- Frame of a micro servo: carries motor, position sensor and gear pin; closed by two covers.
- Datum: output axis at the lower seam; x towards the motor, z up. Body x -5.65 to 16.85, 11.5 wide; upper seam z 11.5. Must pass a 23 x 12 cut-out.
- Motor, x 10.95: 10 wide, 8 over flats facing x; front face z 10.0, pilot 3.5 x 0.7.
- Sensor, x 0: 9 round, flats at x 3.5 and -4.0, 4 high; top z 10.0, bush 2.0 x 1.7.
- Pin 1.0, x 6.0, from z 8.6. Gear 1 (8.1 across) runs on z 10.9, gear 2 (9.92 across) on z 12.0.
- Top cover's mouth: radius 5.11 about the output, sides 9.9 apart, far end x 16.05; bosses of radius 1.45 round the two far screws fill its corners.
- Bottom cover: side rebates 10.7 apart, x -2.85 to 9.85; inner face of the far end x 16.05.
- Board, 9 wide: top z -2.4.
- Lead 3.6 x 1.2 crosses a sill, edge radius 0.3 centred x -3.6, z -2.4.
- Screws 1.2: x -4.3 and 15.5, y ±4.4.
- Jam 0.25 N m; -20 to 60 °C; 100,000 yearly.

Three axes must keep their distances in one piece, so all their seats are moulded into one 0.8 mm deck, in PA6-GF30 for stiffness when warm. Motor and sensor enter from below into pockets keyed by their flats. The pockets have play and draft; the pilot holes above them are 0.02 mm tight and do the centring.

The pin goes into a blind hole 2.3 mm deep with three flats that it crushes, so it holds without a close bore. A boss round the sensor's bush lifts gear 2 clear of gear 1.

The upper lip fits the top cover to 0.02 mm a side about the output and stops 0.15 mm short at the far end. Two legs reach down to seat the board. A rounded tongue bends the lead over the sill with a 1.0 mm gap, squeezing it by 0.2 mm. The web between the pockets is cored out to avoid sinks. Beside the motor the outer wall is only 0.64 mm, which the body width forces. Inside, the motor's pocket leaves still less: 0.37 mm to the pin's hole, and 0.42 mm to the two nearest screw holes at the lower seam. The upper lip thins to 0.21 mm where it passes the bosses of the two far screws. The first shots must show that all three places fill, and that the first does not split when the pin is pressed in.

CAD program (CadQuery, mm):

```python
"""Middle case. The origin is the middle of the body at the lower seam; the output axis, the brief's datum, stands at x = -5.6."""

import math
import cadquery as cq

LENGTH, WIDTH, CORNER_R = 22.5, 11.5, 1.0
DRAFT = 0.5
WALL = 0.8
BOTTOM_H = 5.5
MIDDLE_H = 11.5
EDGE_R = 0.3
SOFT_R = 0.15
OUTPUT_X = -5.6
TONGUE_SETBACK, TONGUE_H = 0.5, 1.4
CLAMP_R = 0.3
SCREW_X, SCREW_Y = 9.9, 4.4
HEAD_H = 1.0
HEAD_SEAT = 0.7
SCREW_HOLE_D = 1.3
SCREW_BOSS_R = 1.45
MODULE = 0.3
MOTOR_PINION_TEETH, WHEEL_1_TEETH = 7, 26
MID_PINION_TEETH, MID_WHEEL_TEETH, MID_WHEEL_TIP_D = 8, 32, 9.92  # stages 2 and 3
PIN_X = OUTPUT_X + MODULE * (MID_PINION_TEETH + MID_WHEEL_TEETH) / 2
MOTOR_X = PIN_X + MODULE * (MOTOR_PINION_TEETH + WHEEL_1_TEETH) / 2
THIN_FACE = 0.7
END_PLAY = 0.15
TIP_GAP = 0.15
THRUST_STEP = 0.1
PRESS = 0.01
LEAD_IN, BORE_LEAD_IN, BREAK = 0.3, 0.15, 0.1  # the usual lead-in, a smaller one for the pin's hole and the lower lips, and a broken edge
PIN_D = 1.0
PIN_SEAT = 2.3
DECK_Z = -0.7
GEAR_1_Z = DECK_Z + THRUST_STEP
GEAR_2_Z = GEAR_1_Z + THRUST_STEP + THIN_FACE + END_PLAY + TIP_GAP
CRUSH = 0.04
FIT, LOWER_FIT, FREE_FIT = 0.02, 0.05, 0.15  # a side: the top cover's pilot, the bottom cover's register, and the free end of the upper lip
ROOM_W, ROOM_END_X = WIDTH - 2 * WALL, LENGTH / 2 - WALL
GEAR_ROOM_R = MID_WHEEL_TIP_D / 2 + TIP_GAP
PILOT_H, UPPER_LIP_H, UPPER_LIP_T, WELL_END_X, WELL_R = GEAR_2_Z - TIP_GAP, 1.0, 0.7, 9.0, 2.5
LOWER_LIP_H, LOWER_LIP_T, LOWER_LIP_L, LOWER_LIP_X, END_LIP_W = 0.6, 0.35, 12.6, -2.1, 5.0
POCKET_DEPTH = 3.5
POCKET_PLAY = 0.15
CABLE_WALL = 1.4
TONGUE_W = 3.7
PIN_BOSS_D, THRUST_BOSS_D, PIN_PAD_D = 2.4, 3.6, 2.4
LEG_X, LEG_T, LEG_Y = -0.2, 0.8, 3.9  # the legs that the board seats on: place, thickness and inner face
MOTOR_D = 10.0
MOTOR_FLATS = 8.0
MOTOR_BOSS_D = 3.5
POT_D = 9.0
POT_FLAT_X = 3.5
POT_BACK_X = -4.0
POT_BUSH_D = 2.0
BOARD_T = 0.8
BOARD_Z = 2.3
BASE = HEAD_H - HEAD_SEAT
LOWER_SEAM = BASE + BOTTOM_H
UPPER_SEAM = LOWER_SEAM + MIDDLE_H
UNDER_DECK = UPPER_SEAM + DECK_Z - WALL
BOARD_TOP = BASE + BOARD_Z + BOARD_T
SCREW_SPOTS = [(i * SCREW_X, j * SCREW_Y) for i in (-1, 1) for j in (-1, 1)]


def lean(height, draft=DRAFT):
    """How far a drafted face leans over that height."""
    return height * math.tan(math.radians(draft))


def level(z):
    return cq.Workplane("XY", origin=(0, 0, z))


def edges_at(part, z):
    return part.edges().filter(lambda edge: all(abs(edge.positionAt(t).z - z) < 1e-3 for t in (0, 0.5, 1)))


def gear_room(inset=0.0, short=0.0):
    """The top cover's mouth, which the middle case's lip fills; the lip stops short at the far end."""
    screw_bosses = (
        level(MIDDLE_H)
        .pushPoints([(SCREW_X + SCREW_BOSS_R, j * (SCREW_Y + SCREW_BOSS_R)) for j in (-1, 1)])
        .rect(4 * SCREW_BOSS_R + 2 * short, 4 * SCREW_BOSS_R + 2 * short)
        .extrude(UPPER_LIP_H)
        .edges("|Z")
        .fillet(SCREW_BOSS_R + short)
    )
    return (
        level(MIDDLE_H)
        .moveTo((OUTPUT_X + ROOM_END_X - short) / 2, 0)
        .rect(ROOM_END_X - short - OUTPUT_X, ROOM_W - 2 * inset)
        .extrude(UPPER_LIP_H)
        .union(level(MIDDLE_H).moveTo(OUTPUT_X, 0).circle(GEAR_ROOM_R - inset).extrude(UPPER_LIP_H))
        .cut(screw_bosses)
    )


def middle_case_skin():
    """The middle case as seen from outside and from above: walls, lip and gear deck."""
    deck = MIDDLE_H + DECK_Z
    outline = (
        cq.Sketch()
        .rect(LENGTH + lean(MIDDLE_H), WIDTH + lean(MIDDLE_H))
        .vertices()
        .fillet(CORNER_R + lean(MIDDLE_H) / 2)
    )  # true size halfway up
    skin = cq.Workplane("XY").placeSketch(outline).extrude(MIDDLE_H, taper=DRAFT)
    # the lip's round end centres the top cover on the output, and its sides clock it; past wheel 2 it rises and leads the cover in
    skin = skin.union(gear_room(FIT, FREE_FIT))
    skin = edges_at(skin, MIDDLE_H + UPPER_LIP_H).chamfer(LEAD_IN)
    skin = skin.cut(
        level(MIDDLE_H + PILOT_H)
        .moveTo(OUTPUT_X + GEAR_ROOM_R * 2 / 3 - LENGTH / 2, 0)
        .rect(LENGTH, WIDTH)
        .extrude(UPPER_LIP_H)
    )
    skin = edges_at(skin, MIDDLE_H + PILOT_H).edges("%CIRCLE").chamfer(BREAK)
    # the deck lies sunk inside the lip
    well = (
        level(deck)
        .moveTo((OUTPUT_X + WELL_END_X - WELL_R) / 2, 0)
        .rect(WELL_END_X - OUTPUT_X + WELL_R, ROOM_W - 2 * UPPER_LIP_T)
        .extrude(UPPER_LIP_H - DECK_Z)
        .edges("|Z")
        .fillet(WELL_R)
        .union(level(deck).moveTo(OUTPUT_X, 0).circle(GEAR_ROOM_R - UPPER_LIP_T).extrude(UPPER_LIP_H - DECK_Z))
    )
    skin = skin.cut(well)
    skin = edges_at(skin, deck).fillet(SOFT_R)
    # thrust faces for gears 1 and 2, and the gear pin's seat; the pin is also shut in between this blind hole and the top cover's
    skin = skin.union(level(deck).moveTo(OUTPUT_X, 0).circle(THRUST_BOSS_D / 2).extrude(GEAR_2_Z - DECK_Z))
    skin = skin.union(level(deck).moveTo(PIN_X, 0).circle(PIN_PAD_D / 2).extrude(THRUST_STEP))
    pin_flats = (
        level(deck + THRUST_STEP)
        .moveTo(PIN_X, 0)
        .polygon(3, (PIN_D - 2 * CRUSH) / math.cos(math.pi / 3))  # the pin crushes three flats
        .extrude(-PIN_SEAT)
    )
    pin_hole = (
        level(deck + THRUST_STEP)
        .moveTo(PIN_X, 0)
        .circle((PIN_D - PRESS) / 2)
        .extrude(-PIN_SEAT)
        .intersect(pin_flats)
    )
    lead_h = 2 * BORE_LEAD_IN + BREAK
    lead = cq.Solid.makeCone(
        PIN_D / 2 - BREAK, PIN_D / 2 + BORE_LEAD_IN, lead_h, cq.Vector(PIN_X, 0, deck + THRUST_STEP - lead_h), cq.Vector(0, 0, 1)
    )
    return skin.cut(pin_hole).cut(cq.Workplane(obj=lead))


under_deck = UNDER_DECK - LOWER_SEAM
mouth = under_deck - POCKET_DEPTH
end_x = -LENGTH / 2 + CABLE_WALL
motor_play = POCKET_PLAY + 2 * lean(under_deck)
pot_play = POCKET_PLAY + 2 * lean(POCKET_DEPTH)
web_from, web_to = OUTPUT_X + POT_FLAT_X + WALL, MOTOR_X - MOTOR_FLATS / 2 - WALL
core_y = ROOM_W / 2 - BREAK

case = middle_case_skin()

# room under the potentiometer
boss_x = -SCREW_X + SCREW_BOSS_R
boss_y = SCREW_Y - math.sqrt(SCREW_BOSS_R**2 - (end_x + SCREW_X) ** 2)
mid_x, mid_y = -SCREW_X + SCREW_BOSS_R * math.sqrt(0.5), SCREW_Y - SCREW_BOSS_R * math.sqrt(0.5)
room = (
    cq.Workplane("XY")
    .moveTo(MOTOR_X, -ROOM_W / 2)
    .lineTo(MOTOR_X, ROOM_W / 2)
    .lineTo(boss_x, ROOM_W / 2)
    .lineTo(boss_x, SCREW_Y)
    .threePointArc((mid_x, mid_y), (end_x, boss_y))
    .lineTo(end_x, -boss_y)
    .threePointArc((mid_x, -mid_y), (boss_x, -SCREW_Y))
    .lineTo(boss_x, -ROOM_W / 2)
    .close()
    .extrude(mouth, taper=DRAFT)
)
case = case.cut(room)

# motor pocket, keyed by the can's flats
motor = (
    cq.Sketch()
    .push([(MOTOR_X, 0)])
    .circle((MOTOR_D + motor_play) / 2)
    .rect(MOTOR_FLATS + motor_play, WIDTH, mode="i")
)
case = case.cut(cq.Workplane("XY").placeSketch(motor).extrude(under_deck, taper=DRAFT))

# potentiometer pocket, keyed by its flats
pot = (
    cq.Sketch()
    .push([(OUTPUT_X, 0)])
    .circle((POT_D + pot_play) / 2)
    .push([(OUTPUT_X + (POT_FLAT_X + POT_BACK_X) / 2, 0)])
    .rect(POT_FLAT_X - POT_BACK_X + pot_play, WIDTH, mode="i")
)
case = case.cut(level(mouth).placeSketch(pot).extrude(POCKET_DEPTH, taper=DRAFT))
case = edges_at(case, under_deck).fillet(EDGE_R)

# the web between the pockets is cored out beside the gear pin's boss; the cores flare at 45 degrees along the pockets
pot_y = OUTPUT_X - web_from + (POT_D / 2 + WALL) * math.sqrt(2)
motor_y = web_to - MOTOR_X + (MOTOR_D / 2 + WALL) * math.sqrt(2)
core = [(web_from, PIN_BOSS_D / 2), (web_to, PIN_BOSS_D / 2), (web_to, motor_y), (web_to + core_y - motor_y, core_y),
        (web_from - core_y + pot_y, core_y), (web_from, pot_y)]
core_sketch = cq.Sketch().polygon([*core, core[0]]).vertices(">Y").chamfer(WALL / 2)
core_tool = level(mouth).placeSketch(core_sketch).extrude(POCKET_DEPTH, taper=DRAFT)
case = case.cut(core_tool).cut(core_tool.mirror("XZ"))

# pilots of motor and potentiometer: push fits, so that neither sits off its centre
case = case.cut(level(under_deck).moveTo(MOTOR_X, 0).circle((MOTOR_BOSS_D - FIT) / 2).extrude(WALL))
case = case.cut(level(under_deck).moveTo(OUTPUT_X, 0).circle((POT_BUSH_D - FIT) / 2).extrude(WALL + GEAR_2_Z - DECK_Z))
case = edges_at(case, under_deck).filter(lambda e: e.IsClosed()).chamfer(LEAD_IN)

# lips that set the bottom cover
side_lips = (
    level(-LOWER_LIP_H)
    .moveTo(LOWER_LIP_X, 0)
    .rect(LOWER_LIP_L, ROOM_W + 2 * LOWER_LIP_T)
    .extrude(LOWER_LIP_H)
    .faces("<Z")
    .edges()
    .chamfer(BORE_LEAD_IN)
    .cut(level(-LOWER_LIP_H).moveTo(LOWER_LIP_X, 0).rect(LOWER_LIP_L, ROOM_W).extrude(LOWER_LIP_H))
)
end_lip = (
    level(-LOWER_LIP_H)
    .moveTo(ROOM_END_X - LOWER_FIT - (WALL + BREAK) / 2, 0)
    .rect(WALL + BREAK, END_LIP_W)
    .extrude(LOWER_LIP_H)
    .faces("<Z")
    .edges()
    .chamfer(BORE_LEAD_IN)
)
case = case.union(side_lips).union(end_lip)

# tongue that bends the lead down over the bottom cover's sill
tongue = (
    level(-TONGUE_H)
    .moveTo(end_x - (CABLE_WALL - TONGUE_SETBACK) / 2, 0)
    .rect(CABLE_WALL - TONGUE_SETBACK, TONGUE_W)
    .extrude(TONGUE_H)
    .faces("<Z")
    .edges("|Y")
    .fillet(CLAMP_R)
)
case = case.union(tongue)

# legs that the board seats on
case = case.union(
    level(under_deck)
    .workplane(invert=True)
    .pushPoints([(LEG_X, j * (LEG_Y + ROOM_W / 2 + LOWER_LIP_T) / 2) for j in (-1, 1)])
    .rect(LEG_T + 2 * lean(POCKET_DEPTH), ROOM_W / 2 + LOWER_LIP_T - LEG_Y + 2 * lean(POCKET_DEPTH))
    .extrude(under_deck, taper=DRAFT)
)
case = case.union(
    level(BOARD_TOP - LOWER_SEAM)
    .pushPoints([(LEG_X, j * (LEG_Y + ROOM_W / 2) / 2) for j in (-1, 1)])
    .rect(LEG_T - 2 * lean(mouth), ROOM_W / 2 - LEG_Y - 2 * lean(mouth))
    .extrude(LOWER_SEAM - BOARD_TOP)
)
case = case.union(
    level(-LOWER_LIP_H)
    .pushPoints([(LEG_X, j * ROOM_W / 2) for j in (-1, 1)])
    .rect(LEG_T - 2 * lean(mouth), LOWER_LIP_T)
    .extrude(LOWER_LIP_H)
)
case = case.cut(
    cq.Workplane("XY")
    .pushPoints(SCREW_SPOTS)
    .circle(SCREW_HOLE_D / 2 + lean(MIDDLE_H))
    .extrude(MIDDLE_H, taper=DRAFT)
)

result = case
```
